Upper frame member along one side of a mobile robot. It stands on the drive unit and carries the thin side panel, which in turn carries the deck.

- Datum: x from the robot's middle, heights from the floor.
- Below: the unit's 8 mm wall, with a 2 mm lid on it whose top is at height 130. M4 threads in the wall's top edge at x = ±60 and ±180, 10 mm deep.
- Outside: the panel lies flat against this part, flush with the wall's outer face. M5 screws at height 137.5, x = 0, ±12, ±91, ±116 and ±203; and at height 189.5, x = 0 and ±12.
- End plates at x = ±210.
- Keep clear: a fan on each side of the robot, from x = -38 forwards (the robot faces -x) above height 160, and deck screws that end at height 208.
- Load: about 120 N down through the panel.
- The same part should fit left and right. 8 a year.

The screws' places almost draw the part: a low bar along the whole side, and one upright in the middle for the three high screws.

It is cut from 8 mm 6061 plate, as thick as the wall it stands on, so both faces run on without a step. Panel screws then go straight into M5 threads in the plate, 8 mm deep, with no nuts inside the robot.

The bar is 15 mm high. Four holes of 4.5 mm run down through it from its top edge, with 1.75 mm of metal at each side. An M4 x 25 screw passes 15 mm of bar and 2 mm of lid, and bites 8 mm into the wall. One screw so clamps bar, lid and wall.

The upright is 38 mm wide, 19 mm clear of the fan, and ends at height 198, below the deck's screws. Its inner corners are rounded by 5 mm. Everything is symmetrical about the middle, so the part turned half round fits the other side.

CAD program (CadQuery, mm):

```python
"""Frame side, drawn lying flat: x along the robot, y up from the floor, z outward from the wall's inner face."""

import cadquery as cq

BODY_X, WALL_T = 210, 8
FRAME_SCREWS_X = (-180, -60, 60, 180)
RAIL_TOP = 130
STRIP_SCREWS = [(x, 137.5) for x in (-203, -116, -91, -12, 0, 12, 91, 116, 203)]
UPRIGHT_SCREWS = [(x, 189.5) for x in (-12, 0, 12)]
FRAME_TOP, UPRIGHT_W, UPRIGHT_TOP = 145, 38, 198
M4_CLEARANCE = 4.5
M5_TAP = 5

upright = (
    cq.Workplane("XY", origin=(0, RAIL_TOP, 0))
    .box(UPRIGHT_W, UPRIGHT_TOP - RAIL_TOP, WALL_T, centered=(True, False, False))
)

frame_screws = (
    cq.Workplane("XZ", origin=(0, FRAME_TOP, WALL_T / 2))
    .pushPoints([(x, 0) for x in FRAME_SCREWS_X])
    .circle(M4_CLEARANCE / 2)
    .extrude(FRAME_TOP - RAIL_TOP)
)

side = (
    cq.Workplane("XY", origin=(0, RAIL_TOP, 0))
    .box(2 * (BODY_X - 0.3), FRAME_TOP - RAIL_TOP, WALL_T, centered=(True, False, False))
    .union(upright)
    .edges("|Z")
    .edges(cq.selectors.BoxSelector((-UPRIGHT_W, FRAME_TOP - 1, -1), (UPRIGHT_W, UPRIGHT_TOP + 1, WALL_T + 1)))
    .fillet(5)
    .faces(">Z")
    .workplane(origin=(0, 0, WALL_T))
    .pushPoints(STRIP_SCREWS + UPRIGHT_SCREWS)
    .hole(M5_TAP)
    .cut(frame_screws)
)

result = side
```
